- Job: give the small driven wheels of a 330 g toy their grip on smooth indoor floors.
- Wheel: acetal, with a seat 17 mm across and 3 mm wide. A flange of 18.2 mm closes the inner side; the outer side is open, and nothing may stand out beyond it.
- The axle runs 10 mm above the floor.
- Two tyres share a load of 2.9 N. They should slip on the floor at roughly 20 mN m on the axle, because the toy uses that slip to turn away from walls.
- The housing under the toy swings round with the wheels, so the tyres also scrub sideways.
- Fitted by hand, without glue, and it must stay on. The yearly need is 400,000.

Slip is wanted here, but not too early. 20 N mm at a 10 mm radius is 2 N of push from a load of 2.9 N, a friction of about 0.7. A soft TPE can give that on a clean floor; the grade needs a test. TPE is also injection moulded like the other plastics and needs no curing.

The tyre is a plain ring, moulded 19.1 mm outside and 3 mm wide, so it fills the seat and ends flush with the wheel. Its bore is 16 mm, 6% under the seat, and only this stretch holds it: the open side has no lip to stop the tyre. In a soft TPE of about 3 MPa it presses on the seat with 4.8 N all round, and the load on the wheel adds 1.45 N. To slip on the floor and not on the wheel, each tyre must pass on 10 N mm, or 1.2 N at the seat: a friction of 0.19 when new, and 0.31 once the TPE has lost half its tension. The stretch also swells the tyre to 20 mm outside, which keeps the axle at 10 mm.

With a bore of 16.6 mm and 20 mm outside, the tyre would press with only 2.1 N and, once slackened, need a friction of 0.47, which slippery acetal may not give. It would also swell to 20.4 mm and lift the axle to 10.2 mm. Even at 0.31, a trial must still show that the tyre stays on.

I leave the tread smooth, for full contact on hard floors. Both outer edges have a radius of 0.6 mm, so that they roll over the floor instead of catching when the wheels scrub sideways.

The model, in CadQuery:

```python
"""Drive tyre, as moulded. Z runs along the axle and out of the toy, from the inner face of the wheel's flange, which is 1 mm thick; DRIVE_WIDE is the width of the whole wheel."""

import cadquery as cq

DRIVE_TYRE_BORE = 16  # stretched over the wheel's seat of 17
DRIVE_TYRE_D = 19.1  # swells to 20 on the wheel
DRIVE_WIDE = 4


def make_drive_tyre():
    return (
        cq.Workplane("XY", origin=(0, 0, 1))
        .circle(DRIVE_TYRE_D / 2)
        .extrude(DRIVE_WIDE - 1)
        .edges("%CIRCLE")
        .fillet(0.6)
        .faces("<Z")
        .workplane(centerOption="CenterOfBoundBox")
        .hole(DRIVE_TYRE_BORE)
    )


result = make_drive_tyre()
```
